On a refrigerant cart the control head is a folded shell, open at its sides and top, and this piece closes the left side, as seen from the rear, and supports that edge of the control panel, which the operator presses on from the front. Taken from the shell's underside and the cart's centreline, the shell's end lies 231.8 mm out and is 215 mm deep, with a front wall 73 mm high, a rear wall 151 mm high and 2.4 mm outside radii at its lower folds; the 420 mm wide panel slopes at 20° across the wall tops, with M5 screws 199 mm out, 80 mm up and down the slope from its middle. A 31.75 mm handle tube runs parallel to that slope, 229 mm out and only 3 mm above the head, a circuit board under the panel reaches 165 mm out, and 2,000 heads are built a year.

The handle tube covers the head's outer edge with 3 mm to spare, so a screw head cannot go there, and a panel under the tube could not be lifted off. The panel stops 210 mm out, beside the tube, and the cheek has to reach in under it.

It is therefore one piece of 1.21 mm DC01, laser-cut, with a flange folded in along the slope. The flange is 45 mm wide and ends 188 mm out. It passes under the tube as a single thickness of sheet, laps the panel by 22 mm and stays 23 mm from the circuit board. Two 6.4 mm holes in it take M5 clinch nuts, as the thin sheet would hold only one and a half turns of thread.

The side wall covers the end of the shell, and its lower corners have the same 2.4 mm radius as the shell's folds, so the edges meet for welding. The flange stops 3 mm short of the head's front and rear faces, and so fits between the shell's walls.

The part in build123d (millimetres):

```python
"""Left cheek."""

import math
from build123d import *

UP = (0, 0, 1)
LEFT = (-1, 0, 0)
RIGHT = (1, 0, 0)
SIDES = (-1, 1)
CUT = Mode.SUBTRACT
SHEET = 1.21
BAR_T = 4.76
CLINCH_HOLE = {3: 4.2, 4: 5.4, 5: 6.4, 6: 8.7}
TUBE_D = 31.75
TUBE_R = TUBE_D / 2
RAIL_Z = 268
RAIL_FRONT = 312
LEAN = 10
SLOPE = 20
KNEE_Z = 1062
KNEE_Y = RAIL_FRONT - (KNEE_Z - RAIL_Z) * math.tan(math.radians(LEAN))
CAB_TOP = 984
HEAD_X, HEAD_REAR, HEAD_FRONT, HEAD_GAP, HANDLE_GAP, CHEEK_FLANGE = 233, -98, 117, BAR_T, 3, 45
HEAD_Z = CAB_TOP + HEAD_GAP


def head_top(y):
    """The head's sloping top, just under the handle."""
    return KNEE_Z + (KNEE_Y - y) * math.tan(math.radians(SLOPE)) - (TUBE_R + HANDLE_GAP) / math.cos(math.radians(SLOPE))


DESK_Y = (HEAD_REAR + HEAD_FRONT) / 2
DESK = Plane((0, DESK_Y, head_top(DESK_Y)), x_dir=LEFT, z_dir=(0, math.sin(math.radians(SLOPE)), math.cos(math.radians(SLOPE))))
DESK_L = (HEAD_FRONT - HEAD_REAR) / math.cos(math.radians(SLOPE))
DESK_SCREWS = [(s * 199, y) for s in SIDES for y in (-80, 80)]


def on(point, way=UP, across=None):
    """A place whose z points one way, and whose x points across."""
    return Plane(point, x_dir=across, z_dir=way).location


def span(size, middle=0):
    return middle - size / 2, middle + size / 2


def boss(d, length, *starts, way=UP, mode=Mode.ADD):
    with Locations(*(on(start, way) for start in starts or [(0, 0, 0)])):
        Cylinder(d / 2, length, align=(Align.CENTER, Align.CENTER, Align.MIN), mode=mode)


def drill(d, depth, *starts, way=UP):
    boss(d, depth, *starts, way=way, mode=CUT)


def outline(points, plane):
    """A closed sketch through corners (u, v) or (u, v, radius)."""
    with BuildSketch(plane) as section:
        Polygon(*(point[:2] for point in points), align=None)
        for u, v, radius in (point for point in points if len(point) == 3):
            fillet(section.vertices().sort_by_distance((u, v, 0))[0], radius)
    return section.sketch


def prism(points, plane, z0, z1, mode=Mode.ADD):
    extrude(outline(points, plane.offset(min(z0, z1))), abs(z1 - z0), dir=plane.z_dir, mode=mode)


def fold(points, t, plane, z0, z1):
    """Folded sheet. The points are the corners of one face, with the metal on their left; the inside radius is t, or a point's third number."""
    path = [Vector(*point[:2]) for point in points]
    lefts = [Vector(a.Y - b.Y, b.X - a.X).normalized() for a, b in zip(path, path[1:])]
    near, far = [], []
    for given, corner, a, b in zip(points, path, [lefts[0], *lefts], [*lefts, lefts[-1]]):
        opposite, turn = corner + (a + b) * (t / (1 + a.dot(b))), a.cross(b).Z
        inside = given[2] if len(given) == 3 else t
        near.append((corner.X, corner.Y, inside + t * (turn > 0))[: 3 if turn else 2])
        far.append((opposite.X, opposite.Y, inside + t * (turn < 0))[: 3 if turn else 2])
    prism(near + far[::-1], plane, z0, z1)


bend = 2 * SHEET
drop = HEAD_Z + bend / math.cos(math.radians(SLOPE))
desk = Plane(DESK.origin - Vector(0, 0, HEAD_Z), DESK.x_dir, DESK.z_dir)
with BuildPart() as cheek:
    prism([(HEAD_REAR, 0, bend), (HEAD_FRONT, 0, bend), (HEAD_FRONT, head_top(HEAD_FRONT) - drop), (HEAD_REAR, head_top(HEAD_REAR) - drop)], Plane.YZ, -HEAD_X, SHEET - HEAD_X)
    fold([(CHEEK_FLANGE - HEAD_X, 0), (-HEAD_X, 0), (-HEAD_X, -5)], SHEET, Plane(desk.origin, RIGHT, desk.y_dir), *span(DESK_L - 6))
    drill(CLINCH_HOLE[5], SHEET, *(desk.from_local_coords(point) for point in DESK_SCREWS if point[0] > 0), way=-desk.z_dir)

result = cheek.part
```
